- Sits on a robot joint's motor shaft and carries the slipping clutch of its brake. 8,000 a year.
- Datum: the motor shaft's shoulder, 23.95 mm across, against which the hub stands. The end face of the motor's rotor lies flush with it round the outside, and carries the shim.
- Shaft: 21.03 mm.
- On the hub, from the datum: a 0.5 mm shim, a wave spring squeezed to 2.5 mm, a 1 mm pressure plate, a 0.5 mm friction ring, a 2 mm toothed wheel with a 24 mm bore, and a second 0.5 mm friction ring, 30 mm outside.
- The wheel must turn freely on the hub. The pressure plate must turn with the hub but slide along it; its hole will be cut to suit.
- A ball bearing, 20 x 32 x 7, stands on the hub's far end, 8.5 mm from the datum. Only its inner ring, 23.8 mm outside, may be touched.
- Spring force up to 190 N, slip torque up to 1.13 N m.

The stack adds up to 7 mm, so that is where the flange's face must lie. The whole hub is a turned sleeve with a thin flange, in 42CrMo4, because its walls are slim and it is pressed on.

The bore is 21 mm on a 21.03 mm shaft; that press fit carries the slip torque without a key. The sleeve is 23.93 mm, which gives the wheel a running fit.

The flange is 30 mm across, like the friction ring, and 1.1 mm thick. Behind it a 0.4 mm step of 23.4 mm diameter meets the bearing's inner ring and nothing else.

To turn the pressure plate I mill two flats, 22.6 mm apart, over the first 4.5 mm. They end where the wheel begins, so the wheel still runs on a full round. At the flats 0.8 mm of wall remains, backed by the shaft inside. A splined sleeve would need more wall than there is.

The model, in CadQuery:

```python
"""Large brake hub. The datum, the shaft's shoulder, lies at z = 49, and the bearing's end at z = 57.5."""

import cadquery as cq

# axes 1, 3 and 4
stack_z = (34, 48)
case_z = 57.5
upper_bearing = (20, 32, 7)
clutch_r = 15

WIDE_FIT = 0.035
WHEEL_T = 2
LINING_T = 0.5
HUB_FLAT = 0.7

brake_seat_r = upper_bearing[0] / 2 + 0.5
wheel_seat_r = brake_seat_r + 1.5
upper_z = case_z + 7 - upper_bearing[2]
rotor_z = (stack_z[0] - 1, stack_z[1] + 1)
wheel_z = case_z - 2 - WHEEL_T


def brake_hub_profile():
    """The toothed wheel turns on its sleeve, and is pressed against its flange; the ball bearing stands on its far end."""
    sleeve_r, face = wheel_seat_r - WIDE_FIT, wheel_z + WHEEL_T + LINING_T
    return [
        (brake_seat_r, rotor_z[1] + 0.3), (brake_seat_r + 0.3, rotor_z[1]),
        (sleeve_r - 0.4, rotor_z[1]), (sleeve_r, rotor_z[1] + 0.4),
        (sleeve_r, face), (clutch_r, face), (clutch_r, face + 1.1),
        (brake_seat_r + 1.2, face + 1.1), (brake_seat_r + 1.2, upper_z), (brake_seat_r, upper_z),
    ]


hub = cq.Workplane("XZ").polyline(brake_hub_profile()).close().revolve(360, (0, 0), (0, 1))

flats = (
    cq.Workplane("XY", origin=(0, 0, rotor_z[1]))
    .pushPoints([(wheel_seat_r, 0), (-wheel_seat_r, 0)])
    .rect(2 * HUB_FLAT, 2 * wheel_seat_r)
    .extrude(wheel_z - rotor_z[1])
)

result = hub.cut(flats)
```
